A crank turns an upward push into a sideways one. Sizes in mm, from the pivot's axis and the crank's front face, y rearward.

- Three hardened pins, ground to 4.028 h6, are pressed into 4 H7 seats from the front, up to collars 0.5 thick: the pivot (collar 7), the link's pin (5.2) at radius 9, and the roller's pin (5.2) at radius 21.2, 83° anticlockwise from the link's, seen from the front.
- Link: 550 N, acting at y5.7; its near face is at y4.05.
- Roller: 220 N across the arm, acting at y−2.8.
- A bush's flange faces the hub at y5.05.
- A slide passes behind the longer arm at y3.3.
- A bar passes in front at y−0.39. Only the roller's pin may enter it, through a slot.
- The pocket leaves radii of 4.7 round the pivot and 3.8 round the other pins.
- Swing 45.8°, 250,000 cycles, 800 cranks a year.

Each neighbour lies at its own depth, so the thickness is stepped: 5 mm at the hub, 4 mm at the short arm and 3 mm at the long one. All steps face the rear and are milled in one set-up with the three seats, which keeps the pins parallel.

The tightest press can strain the skin of a bore past yield. The material is therefore 42CrMo4 left tempered as sold, which is ductile enough; a hardened crank could crack. The eyes have a 3.5 mm radius and keep 1.5 mm of wall round the seats, and 0.7 mm round the recess for the link pin's collar.

The long arm is about 8.2 mm wide beside the hub and bends there at 220 × 16.9/33.6 = 111 MPa. A 3 mm radius fills the crotch between the arms.

The link pin's collar is let into a recess 0.5 mm deep, flush with the front face, to clear the bar. Blackening protects the rest.

The part in CadQuery (millimetres):

```python
"""Bell crank."""

from math import asin, atan2, cos, degrees, dist, radians, sin
import cadquery as cq

TAPPET_STROKE = 7
BAR_STROKE = 16
LOST_MOTION = 0.35  # what play and give of the linkage take off the bar's stroke at full force
FREE_STROKE = BAR_STROKE + LOST_MOTION
EDGE = 0.2
LEAD_IN = 0.3
SHORT_ARM, ARM_ANGLE = 9, 83
HUB_R, EYE_R, CROTCH_R = 4.25, 3.5, 3
HUB_L, SHORT_ARM_T, LONG_ARM_T = 5, 4, 3
HALF_SWING = degrees(asin(TAPPET_STROKE / 2 / SHORT_ARM))
SHORT_REST = 180 + HALF_SWING
LONG_REST = SHORT_REST + ARM_ANGLE
SWING = 2 * HALF_SWING
HANG = 270  # straight down
LONG_ARM = FREE_STROKE / (cos(radians(LONG_REST)) - cos(radians(LONG_REST - SWING)))
SEAT_D = 4
COLLAR_D = 5.2
COLLAR_T = 0.5
SPOT_FACE_D = COLLAR_D + 2 * EDGE


def polar(radius, angle, about=(0, 0)):
    return about[0] + radius * cos(radians(angle)), about[1] + radius * sin(radians(angle))


CROSS_EYE, DRIVE_EYE = polar(SHORT_ARM, HANG - ARM_ANGLE), (0, -LONG_ARM)


def arm(root, root_r, eye, eye_r, thickness):
    """Two rounds and the tangents between them."""
    heading = degrees(atan2(eye[1] - root[1], eye[0] - root[0]))
    flank = 90 - degrees(asin((root_r - eye_r) / dist(root, eye)))
    a, b = (polar(root_r, heading + side * flank, root) for side in (1, -1))
    c, d = (polar(eye_r, heading + side * flank, eye) for side in (-1, 1))
    return (
        cq.Workplane("XZ")
        .moveTo(*a)
        .threePointArc(polar(-root_r, heading, root), b)
        .lineTo(*c)
        .threePointArc(polar(eye_r, heading, eye), d)
        .close()
        .extrude(-thickness)
    )


def short_arm(thickness):
    return arm((0, 0), HUB_R, CROSS_EYE, EYE_R, thickness)


def crank_outline(thickness):
    crotch = polar(HUB_R, HANG - ARM_ANGLE / 2)
    return (
        short_arm(thickness)
        .union(arm((0, 0), HUB_R, DRIVE_EYE, EYE_R, thickness))
        .edges("|Y")
        .edges(cq.selectors.NearestToPointSelector((crotch[0], thickness / 2, crotch[1])))
        .fillet(CROTCH_R)
    )


# Long arm straight down, origin on the pivot's axis in the front face
crank = (
    crank_outline(LONG_ARM_T)
    .union(short_arm(SHORT_ARM_T))
    .union(cq.Workplane("XZ").circle(HUB_R).extrude(-HUB_L))
    .faces("<Y")
    .edges()
    .chamfer(EDGE)
)

# The pins' seats; the cross pin's collar is let in flush, to clear the bar
crank = (
    crank.copyWorkplane(cq.Workplane("XZ"))
    .pushPoints([(0, 0), DRIVE_EYE])
    .cskHole(SEAT_D, SEAT_D + 2 * LEAD_IN, 90)
    .pushPoints([CROSS_EYE])
    .hole(SPOT_FACE_D, COLLAR_T)
    .copyWorkplane(cq.Workplane("XZ", origin=(0, COLLAR_T, 0)))
    .pushPoints([CROSS_EYE])
    .cskHole(SEAT_D, SEAT_D + 2 * LEAD_IN, 90)
)

result = crank
```
